Two hinge leaves with interleaved knuckles, bored 3.3 mm and 5.7 mm outside, need an axle. The cabinet's leaf has the first and the last knuckle, and the stack is 625 mm long from end to end. The axle stands upright in a damp bathroom, carries the sideways pull of a 2.5 kg door, about 9 N near each end, and must not drop out or work its way up in years of use. Nothing on it may stand out beyond the knuckles' outside. There is one in each cupboard, 10,000 a year.

The load is trivial, so fit and retention decide. Wire of 3 mm leaves 0.3 mm in the bore: enough to slide through 25 knuckles that don't line up perfectly, and little enough that the door doesn't rattle. I choose 304 stainless, which won't rust and seize in the damp.

A pin bent over at one end could still rise, and a loose clip is one more part. Instead both ends are peened once the pin is in, to heads 4.5 across and 1 high. They can't pass the 3.3 bore and stay inside the 5.7 of the knuckles. Each head holds 16 mm³, which is 2.25 mm of wire, so the blank is cut about 629.5 long. Straightening and cutting stock wire is all it needs before that.

The part in CadQuery (millimetres):

```python
"""Hinge pin. Its ends are peened over the fixed leaf's end knuckles once it is in."""

import cadquery as cq

KNUCKLES = 13
KNUCKLE_PITCH = 50
KNUCKLE_L = 25
PIN_D = 3
PIN_HEAD_D = 4.5
PIN_HEAD_H = 1
HINGE_L = (KNUCKLES - 1) * KNUCKLE_PITCH + KNUCKLE_L

pin = (
    cq.Workplane("XY", origin=(0, 0, -HINGE_L / 2))
    .circle(PIN_D / 2)
    .extrude(HINGE_L)
    .faces("<Z")
    .workplane()
    .circle(PIN_HEAD_D / 2)
    .extrude(PIN_HEAD_H)
    .faces(">Z")
    .workplane()
    .circle(PIN_HEAD_D / 2)
    .extrude(PIN_HEAD_H)
)

result = pin
```
